This is the blue, see-through face of a serving robot: it shows lit dots from behind, and lets a 940 nm depth sensor look out through its chin. It lies flush in a 2 mm deep rebate with a 6 mm ledge all round. From the rebate's bottom edge (x from the middle, z up, mm), the half outline is (81, 0, R4), (81, 189, R18), (0, 203, R330). In side view the face is upright from z 37 to 168; below that it curves back on a 42 mm radius, and above it on 36 mm. The sensor's axis passes through the lower curve's centre, 35° down. Guests touch it, staff wipe it daily, and 30 are wanted a year.

The face curves in one direction only, so the window can be cut flat and bent, with no mould to buy. Blue polycarbonate is bent hot over a form at chin and brow, and withstands knocks that would crack acrylic.

The sheet is 1.5 mm thick and sits on acrylic foam tape, 5 mm wide and 0.5 mm thick. Together they fill the 2 mm rebate, so the face lies flush. A 2 mm sheet would leave no room for the adhesive: even a layer of 0.2 mm would make the outside stand that much proud. The thinner sheet has only 0.75³ = 42% of that one's stiffness and gives more under a finger, but the ledge backs it all round, and polycarbonate flexes without cracking. The sheet's inside radii are 40.5 mm at the chin and 34.5 mm at the brow, gentle for this thickness. The outline is 0.5 mm smaller than the rebate all round. That takes up tolerance and still leaves 5.5 mm of ledge for the adhesive.

The edges stand square to the surface even where it curves, so the gap stays even and no edge thins out. The sensor looks square through the chin, which keeps reflection and distortion low. How well the blue sheet passes 940 nm has to be measured on a sample.

The model, in build123d:

```python
"""Face window. z counts from the ground under the robot, so the rebate's bottom edge lies at z 442; x counts from the middle, and the front faces -y."""

import functools
import math
from build123d import *

GAP = 0.5
HEAD_HALF = 118
FACE_Y, CHIN_R, CHIN_Z, BROW_R, BROW_Z, BROW_SLOPE = -147, 42, 479, 36, 610, 58  # the face in side view: chin arc, upright, brow arc, forehead
WINDOW_T = 1.5  # leaves 0.5 of the rebate's depth for the foam tape
WINDOW = [(81, 442, 4), (81, 631, 18), (0, 645, 330)]  # (x, z)


def whole(half):
    """Both sides of an outline that is given for u >= 0."""
    return [*half, *((-u, v, r) for u, v, r in reversed(half) if u)]


def outline(corners, inset=0):
    """A face from its corners, drawn in by inset."""
    points, turns = [Vector(u, v) for u, v, _ in corners], []
    for k, (_, _, r) in enumerate(corners):
        a, b = (points[k] - points[k - 1]).normalized(), (points[(k + 1) % len(points)] - points[k]).normalized()
        bend = math.atan2(a.cross(b).Z, a.dot(b))
        corner = points[k] + Vector(-a.Y - b.Y, a.X + b.X).normalized() * (inset / math.cos(bend / 2))
        radius = max(r - math.copysign(1, bend) * inset, 0.5) if r > 0 else 0
        run = radius * abs(math.tan(bend / 2)) if r > 0 else -r
        turns.append((corner - a * run, corner + b * run, -math.copysign(radius, bend)))
    with BuildSketch() as face:
        with BuildLine():
            for (start, end, radius), following in zip(turns, turns[1:] + turns[:1]):
                if radius:
                    RadiusArc(start, end, radius)
                elif start != end:
                    Line(start, end)
                if following[0] != end:
                    Line(end, following[0])
        make_face()
    return face.sketch.face()


def across(y):
    """An upright sketch plane at y, with x and z as its axes; it faces the front."""
    return Plane.XZ.offset(-y)


@functools.cache
def face_body(inset=0):
    """All that lies behind the face: chin arc, upright, brow arc and forehead."""
    with BuildPart() as body:
        with BuildSketch(Plane.YZ):
            with BuildLine():
                chin = CenterArc((FACE_Y + CHIN_R, CHIN_Z), CHIN_R - inset, 270, -90)
                Line(chin @ 1, (FACE_Y + inset, BROW_Z))
                brow = CenterArc((FACE_Y + BROW_R, BROW_Z), BROW_R - inset, 180, -BROW_SLOPE)
                forehead = PolarLine(brow @ 1, 70, 90 - BROW_SLOPE)
                Polyline(forehead @ 1, (0, (forehead @ 1).Y), (0, (chin @ 0).Y), chin @ 0)
            make_face()
        extrude(amount=HEAD_HALF, both=True)
    return body.part


def window_prism(inset=0):
    return Solid.extrude(across(FACE_Y + 50) * outline(whole(WINDOW), inset), (0, -60, 0))


def face_layer(inset, start, end):
    """The window's outline, drawn in by inset, between two depths under the face. Its edges stand square to the face."""
    pane = face_body(start) & window_prism(inset)
    return Solid.thicken(Shell([f for f in pane.faces() if f.normal_at().Y < -0.3]), start - end)


with BuildPart() as window:
    add(face_layer(GAP, 0, WINDOW_T))

result = window.part
```
